Needed 10,000 times a year, this part holds a clear level lens in the side of a 16 bar air filter bowl, against 640 N outward, and leaves its face in view. From the bowl's flat seat, which is round-ended and 67 by 23 mm, the lens has a flange 14.5 mm wide and 2.5 mm thick, then a body 10 mm wide that stands 6.7 mm high, both round-ended on 23 mm centres. The seat has two blind M3 holes, 52 mm apart and tapped 5.25 mm deep, in line with the lens, and hands and hoses brush past the outside.

The frame is a short beam between two screws, pushed outward in the middle. Aluminium A380, die-cast, gives it the strength, and the rebate and slot come out of the die with 4° of draft. Only the screw holes are drilled and countersunk.

At 7.5 mm thick it stands above the lens and shields it. The bending moment is about 5.5 N·m; over the section left beside the slot, some 74 mm³, that is 75 MPa.

The rebate is 2.7 mm deep for the 2.5 mm flange, so the frame seats on the bowl and doesn't clamp the lens. It is 0.6 mm wider than the flange, and the slot is 0.3 to 0.7 mm wider than the body.

Countersunk M3 x 12 screws lie flush and reach 4.5 mm into the bowl. Each carries 320 N. The outer edge is rounded to 1 mm for hands.

CAD program (CadQuery, mm):

```python
"""Window frame."""

import cadquery as cq

FRAME_L, FRAME_W, FRAME_T, FRAME_DRAFT = 66, 22, 7.5, 4
LENS_CENTRES = 23
LENS_PLAY = 0.6
LENS_FLANGE_W = 14.5
REBATE_H = 2.7
CHANNEL_W = 6
LENS_WALL = 2
LENS_W = CHANNEL_W + 2 * LENS_WALL
FRAME_HOLE_D, FRAME_HOLE_PITCH = 3.4, 52
FRAME_SCREW_HEAD = 6.72


def lens_step(width, height, draft, z=0):
    """A drafted, round-ended step of the lens, or of the room for it."""
    return (
        cq.Workplane("XY", origin=(0, 0, z))
        .slot2D(LENS_CENTRES + width, width)
        .extrude(height, taper=draft)
    )


def frame_casting():
    frame = (
        cq.Workplane("XY")
        .slot2D(FRAME_L, FRAME_W)
        .extrude(FRAME_T, taper=FRAME_DRAFT)
        .faces(">Z")
        .edges()
        .fillet(1)
    )
    # Rebate for the lens's flange, and the viewing slot
    return frame.cut(
        lens_step(LENS_FLANGE_W + LENS_PLAY, REBATE_H, FRAME_DRAFT)
    ).cut(
        lens_step(LENS_W + LENS_PLAY, FRAME_T - REBATE_H, FRAME_DRAFT, REBATE_H)
    )


result = (
    frame_casting()
    .faces(">Z")
    .workplane(origin=(0, 0, FRAME_T))
    .pushPoints([(-FRAME_HOLE_PITCH / 2, 0), (FRAME_HOLE_PITCH / 2, 0)])
    .cskHole(FRAME_HOLE_D, FRAME_SCREW_HEAD, 90)
)
```
